On each side of a bench instrument's lid, a hook pulls up against a fixed roller to hold the lid shut. Design the part that carries one roller on the chassis. Heights are from the roller's axis, sideways distances from the chassis wall's outer face.

- Wall: ends 27 mm below the axis; M3 nuts 57 and 71 mm below it.
- Roller: 10 mm across, 4.7 mm wide, on a shoulder screw with an M3 thread 4 mm long. The hook bears on it 4.2 to 6.2 mm out.
- On the right, a lid catch 1 to 4 mm out must land on a level edge 7 mm above the axis, from 6 mm ahead of it to 6 mm behind.
- It is dropped in from above, through a deck slot of 4.2 x 19.2 mm, 15.5 mm below the axis.
- Load: 100 N upward, and up to 63 N fore and aft during latching.
- Spilt water and ethanol can reach it.
- 8,000 a year, two per instrument.

The roller stands well above the wall that holds it, and everything below it must pass a narrow slot. A flat strip does both, so I cut it by laser from 3 mm mild steel, with no bends. It is tumbled and zinc plated against spills, with the thread masked.

- **Width 18 mm.** This leaves 0.6 mm a side in the slot. The fore-and-aft force bends the strip most at the upper screw: 63 x 57 / 161 = 22 MPa, which is low for this steel.
- **Thickness 3 mm.** It gives the roller's screw six turns of M3 thread and puts 2 mm of edge under the catch. The hook pulls 3.7 mm from the strip's middle: 100 x 3.7 / 27 = 14 MPa.
- **Top edge.** It ends 7 mm above the roller's axis. With 1.5 mm corners, 15 mm of it stays level for the catch.
- **Symmetry.** The holes lie on the centre line, so one part fits both sides.

The part in build123d (millimetres):

```python
"""Strike. Its roller's axis runs through the origin, and its top lifts the catch.

Y is up, and Z points out from the wall's outer face. PIVOT, on which the hook
turns, and STRIKE_SCREWS give heights above the bench; STRIKE_Z is the roller's.
"""

from build123d import *

CLEAR = 3.4
PIVOT = (-1, 206)
STRIKE_R = 29
STRIKE_T = 3
STRIKE_W = 18
STRIKE_TOP = 7
STRIKE_SCREWS = [(PIVOT[0], z) for z in (120, 106)]
STRIKE_Z = PIVOT[1] - STRIKE_R

holes = [(0, z - STRIKE_Z) for y, z in STRIKE_SCREWS]
with BuildPart() as strike:
    with BuildSketch():
        with Locations((0, STRIKE_TOP)):
            RectangleRounded(STRIKE_W, 2 * STRIKE_TOP - holes[-1][1], 1.5, align=(Align.CENTER, Align.MAX))
        Circle(1.5, mode=Mode.SUBTRACT)
        with Locations(holes):
            Circle(CLEAR / 2, mode=Mode.SUBTRACT)
    extrude(amount=STRIKE_T)

result = strike.part
```
